A table-top sculpture of 550 g stands on three legs, each made of two of these plates side by side. Sizes are radius from the sculpture's axis and height above the plinth, in mm.

- Hub: underside at 114.5, top at 127. Slots 5.2 wide run in from its edge to radius 20.5; the plate enters one.
- Above the hub, stay outside radius 18, where the mast stands.
- A 3 mm cross bolt at (24.5, 109.5) ties the leg to the hub without play. Three more M3 bolts cross at (80.5, 89.5), (65.5, 66) and (80.5, 42). These three draw the two plates together across an open gap, so they are only nipped up, to 0.02 N m.
- Three spacers have tabs 15 wide and 5 thick, centred at radius 73 and heights 55, 77.5 and 100.
- A sliding foot below needs the plate to end at least 20 above the plinth.
- Load: staff hold one leg by its foot end, and the rest hangs level from the hub, its centre of mass up to 15 beyond the axis.
- Indoors, on show. 12 a year.

The plate is flat and only twelve are needed, so I laser-cut it from 5 mm black cast acrylic, which needs no finishing on show. Such sheet measures anything from 4.5 to 5.5 mm, and the slots and windows have only 0.2 mm of play. So measure the batch and enter its thickness as THICK, for this plate, the hub and the spacers alike, before anything is cut. The spacers themselves are cut from clear sheet, which has a thickness of its own: measure that too, and make their windows in this plate 0.2 mm higher than it, in place of THICK + PLAY. The model still has THICK = 5 for both sheets.

The inner end is a fork. A short prong passes over the hub with 0.2 mm of play. A jaw 4.5 mm deep runs 11 mm in under the hub and keeps the leg from folding when it is carried. Carried that way, the two jaws share 5.4 N x 39.5 / 14.4 = 14.8 N. At the root, 7 mm from that load, that is 6 x 7.4 x 7 / (5 x 4.5²) = about 3 MPa.

The lower bolts load the plate more. At 0.02 N m a bolt pulls about 0.02 / (0.2 x 0.003) = 33 N. The lowest one sits 10.4 mm below its nearest window, beside which 9.8 mm of width is left: 6 x 33 x 10.4 / (9.8 x 5²) = about 8 MPa. Tightened like an M3 bolt in metal, it would break the plate there.

Small round reliefs in the fork's corners clear the hub's sharp edges. The spacer windows are 15.2 x 5.2 mm, with 0.3 mm corner radii. The hub bolt's hole is 3.1 mm for a close fit; the other three are 3.4 mm.

A sloping arm joins the fork to an upright block 25 mm wide, with a 20 mm radius at the knee. The toe ends about 24.5 mm above the plinth. Two more windows pierce the arm and the knee. Their corners are rounded to 1 mm, because acrylic cracks from sharp inner corners.

The model, in FreeCAD:

```python
"""Leg plate. Its jaw lies against the hub's underside, and the root of its fork against the ends of the hub's slots.

It is drawn lying flat: x is the radius from the sculpture's axis, y the height above the plinth, and z the plate's thickness.
"""

import FreeCAD as App
import Part
from FreeCAD import Vector
from math import cos, radians, sin, tan

THICK = 5  # enter the black batch's own thickness; fork and the legs' gap follow, but the spacers' windows need the clear sheet's
PLAY = 0.2  # of a tab in its window
BLUNT = 0.4  # radius of the plates' points
M1_6 = 1.6
M2 = 2
M3 = 3
M6 = 6
CLEAR = {M1_6: 1.8, M2: 2.4, M3: 3.4, M6: 6.6}  # clearance holes
HUB_TOP = 127
HUB_GAP = 2.5  # two nuts and a spacer lie in it
HUB_UPPER = HUB_TOP - THICK
HUB_LOWER = HUB_UPPER - HUB_GAP - THICK
MAST_GAP = 20
MAST_OUT = MAST_GAP / 2 + THICK
LEG_W = 24  # over both plates, whatever the sheet
LEG_GAP = LEG_W - 2 * THICK
LEG_IN = LEG_GAP / 2
FOOT_R, BLOCK_W = 73, 25
BLOCK_IN, BLOCK_OUT = FOOT_R - BLOCK_W / 2, FOOT_R + BLOCK_W / 2
TOE_Z, HEEL_Z, KNEE_Z, BLOCK_TOP = 24, 49, 80.5, 105.5
KNEE_R, DIP, DIP_R = 20, (57, 101.5), 4
THIGH_ANGLE = 35
PRONG_GAP, PRONG_L = 0.3, 2  # from the foot of the mast, and over the hub
LEG_TIP = (round((MAST_OUT + PRONG_GAP - LEG_IN * sin(radians(60))) / cos(radians(60)), 1), 131)
FORK_R = LEG_TIP[0] + PRONG_L
JAW, JAW_LEAD = (9.5, HUB_LOWER - 4.5), 0.6  # its tip lies far in under the hub, and keeps the leg from folding
ROOT_R = 0.3  # in the corners of the fork and of the spacers' windows
WINDOW_R = 1  # in the corners of the arm's and the knee's windows; acrylic cracks from sharp ones
SPACER_Z = [55 + 22.5 * k for k in range(3)]
TAB_W = 15
THIGH_WINDOW, KNEE_WINDOW, KNEE_WINDOW_W = (41, 103.5), (60.5, 89.5), 6
LEG_BOLTS = [(24.5, HUB_LOWER - 5), (80.5, 89.5), (65.5, 66), (80.5, 42)]
CLEAT_HOLE = 3.1  # a close fit on the cross bolt that ties the leg to the hub
THIGH = Vector(cos(radians(THIGH_ANGLE)), -sin(radians(THIGH_ANGLE)), 0)  # down the leg's sloping arm
CROTCH = Vector(BLOCK_IN, KNEE_Z, 0) - THIGH * ((KNEE_Z - JAW[1]) / THIGH.y)  # where the arm's underside meets the jaw


def sheet(*corners):
    """Plate with the given (point, radius) corners. A negative radius cuts a round relief about the corner."""
    points = [Vector(p[0], p[1], 0) for p, _ in corners]
    bends = []
    for i, (_, radius) in enumerate(corners):
        p = points[i]
        back = (points[i - 1] - p).normalize()
        ahead = (points[(i + 1) % len(points)] - p).normalize()
        middle = (back + ahead).normalize()
        half = back.getAngle(ahead) / 2
        if radius < 0:
            reach, depth = -radius, radius
        else:
            reach, depth = radius / tan(half), radius / sin(half) - radius
        bends.append((p + back * reach, p + middle * depth, p + ahead * reach))
    edges = []
    for i, (start, middle, end) in enumerate(bends):
        edges.append(Part.makeLine(bends[i - 1][2], start))
        if corners[i][1]:
            edges.append(Part.Arc(start, middle, end).toShape())
    return Part.Face(Part.Wire(edges)).extrude(Vector(0, 0, THICK))


def window(centre, length, width, radius, angle=0):
    x, y = length / 2, width / 2
    shape = sheet(*[(p, radius) for p in [(-x, -y), (x, -y), (x, y), (-x, y)]])
    shape.Placement = App.Placement(Vector(centre[0], centre[1], 0), App.Rotation(Vector(0, 0, 1), angle))
    return shape


def through(d, *points):
    return [Part.makeCylinder(d / 2, THICK, Vector(x, y, 0)) for x, y in points]


toe, knee, shoulder, crotch = (BLOCK_OUT, TOE_Z), (BLOCK_IN, KNEE_Z), (BLOCK_IN + 1.5, BLOCK_TOP), (CROTCH.x, CROTCH.y)
prong, roots, jaw_tip = (LEG_TIP[0], HUB_TOP + PLAY), [(FORK_R, HUB_TOP + PLAY), (FORK_R, HUB_LOWER)], (JAW[0], HUB_LOWER)
plate = sheet(
    (toe, BLUNT),
    ((BLOCK_OUT, BLOCK_TOP), 0),
    (shoulder, DIP_R),
    (DIP, DIP_R),
    (LEG_TIP, 0),
    (prong, BLUNT),
    *[(root, -ROOT_R) for root in roots],  # reliefs for the hub's edges
    (jaw_tip, JAW_LEAD),
    (JAW, 0),
    (crotch, DIP_R),
    (knee, KNEE_R),
    ((BLOCK_IN, HEEL_Z), 0),
)
cuts = [window((FOOT_R, z), TAB_W + PLAY, THICK + PLAY, ROOT_R) for z in SPACER_Z]
cuts.append(window(THIGH_WINDOW, TAB_W, THICK, WINDOW_R, -THIGH_ANGLE))
cuts.append(window(KNEE_WINDOW, KNEE_WINDOW_W, KNEE_WINDOW_W, WINDOW_R, -THIGH_ANGLE))
cuts += through(CLEAT_HOLE, LEG_BOLTS[0])
cuts += through(CLEAR[M3], *LEG_BOLTS[1:])

result = plate.cut(cuts)
Part.show(result)
```
